Inside the upper arm of a force-feedback arm, a push rod carries motion from a crank at the shoulder to an equal crank at the elbow.

- It joins two ball ends whose centres are 425 mm apart. Each has an M5 right-hand thread, 11 mm deep, in a face 27 mm from its centre.
- Load: 1.45 kN, push and pull, reversing. Nothing may work loose or show play.
- The first ball end is already closed up in the shoulder housing when the rod goes in, so no tool reaches that joint. The second lies open at that time, and the length is set there.
- The rod runs in a tube of 47.6 mm bore, beside electric leads. It may be 12 mm thick at most.
- 40 pieces a year, dry.

Pushing is the harder case, since a long rod buckles. At 9.525 mm diameter in steel, buckling over 425 mm starts at about 4.5 kN, three times the load, and the rod stays under the 12 mm limit. It is turned from 42CrMo4.

The ball ends' faces lie 425 - 54 = 371 mm apart, and an M5 stud enters each by 9 mm. The two ends differ because only one can be reached. The hidden end has a square shoulder that is drawn tight on the ball end. The torque comes from two flats, 8 mm apart and 14 mm long, near the other end, where a spanner fits.

At the open end the thread runs on for the 2.7 mm lock nut and 2.5 mm of adjustment, and a cone leads down to it.

The thinnest section is the 3.8 mm relief between thread and shoulder. The pull alone gives 1,450 N / 11.3 mm² = 128 MPa, but the relief also carries the preload, which must exceed the pull, or the shoulder lifts and works loose. Shoulder and lock nut are therefore tightened to 3 N m, which gives about 3 N m / (0.2 x 5 mm) = 3 kN. At worst preload and pull add up: 4,450 N / 11.3 mm² = about 390 MPa. With the twist from tightening, that is about half of the 900 MPa at which 42CrMo4 of this thickness yields, quenched and tempered, so the rod is made from it in that state.

The part in build123d (millimetres):

```python
"""Elbow rod. M5 at each end. A spanner on its flats draws its shoulder tight on the ball end in the closed housing; a lock nut preloads the other stud, which sets the length."""

from build123d import *

UPPER_ARM = 425
ROD_END_L = 27
ROD_D, ROD_STUD, ROD_NUT, ROD_SPARE, ROD_RELIEF = 9.525, 9, 2.7, 2.5, 1.5
ROD_FLATS, ROD_FLATS_L, ROD_FLATS_BACK = 8, 14, 16  # beyond the tube's end
SECTIONS = []


def block(low, high, mode=Mode.ADD):
    with Locations(Vector(low)):
        Box(*(Vector(high) - Vector(low)), align=Align.MIN, mode=mode)


def turned(*points, edge=0.4):
    """Revolves a half section of points (r, z), or (r, z, radius of the arc that ends there), with its square outer corners broken."""
    corners = [Vector(p[:2]) for p in points]
    turn = sum(a.cross(b).Z for a, b in zip(corners, corners[1:] + corners[:1]))
    section = []
    for k, p in enumerate(points):
        ahead = (k + 1) % len(points)
        come, go = corners[k] - corners[k - 1], corners[ahead] - corners[k]
        square = len(p) == len(points[ahead]) == 2 and abs(come.dot(go)) < 1e-6 and come.cross(go).Z * turn > 0
        if edge and square and p[0] and min(come.length, go.length) > 2.4 * edge:
            section += [tuple(corners[k] - come.normalized() * edge)[:2], tuple(corners[k] + go.normalized() * edge)[:2]]
        else:
            section.append(p)
    SECTIONS.append(section)
    with BuildSketch(Plane.XZ) as sketch:
        with BuildLine():
            for a, b in zip(section, section[1:] + section[:1]):
                RadiusArc(a[:2], b[:2], b[2]) if len(b) == 3 else Line(a[:2], b)
        make_face()
    revolve(sketch.sketch, Axis.Z)


ROD_LENGTH = UPPER_ARM - 2 * ROD_END_L  # between the ball ends' faces
ROD_THREAD = ROD_NUT + ROD_SPARE

r, tip, flats_to = ROD_D / 2, ROD_LENGTH + ROD_STUD, ROD_LENGTH - ROD_FLATS_BACK
with BuildPart() as part:
    turned((0, -ROD_STUD), (1.9, -ROD_STUD), (2.5, 0.6 - ROD_STUD), (2.5, -ROD_RELIEF - 0.6), (1.9, -ROD_RELIEF), (1.9, 0), (r - 0.3, 0), (r, 0.3),
           (r, ROD_LENGTH - ROD_THREAD - 8), (2.5, ROD_LENGTH - ROD_THREAD - 2), (2.5, tip - 0.6), (1.9, tip), (0, tip), edge=0)
    for x in (-ROD_FLATS / 2 - r, ROD_FLATS / 2):
        block((x, -r, flats_to - ROD_FLATS_L), (x + r, r, flats_to), Mode.SUBTRACT)

result = part.part
```
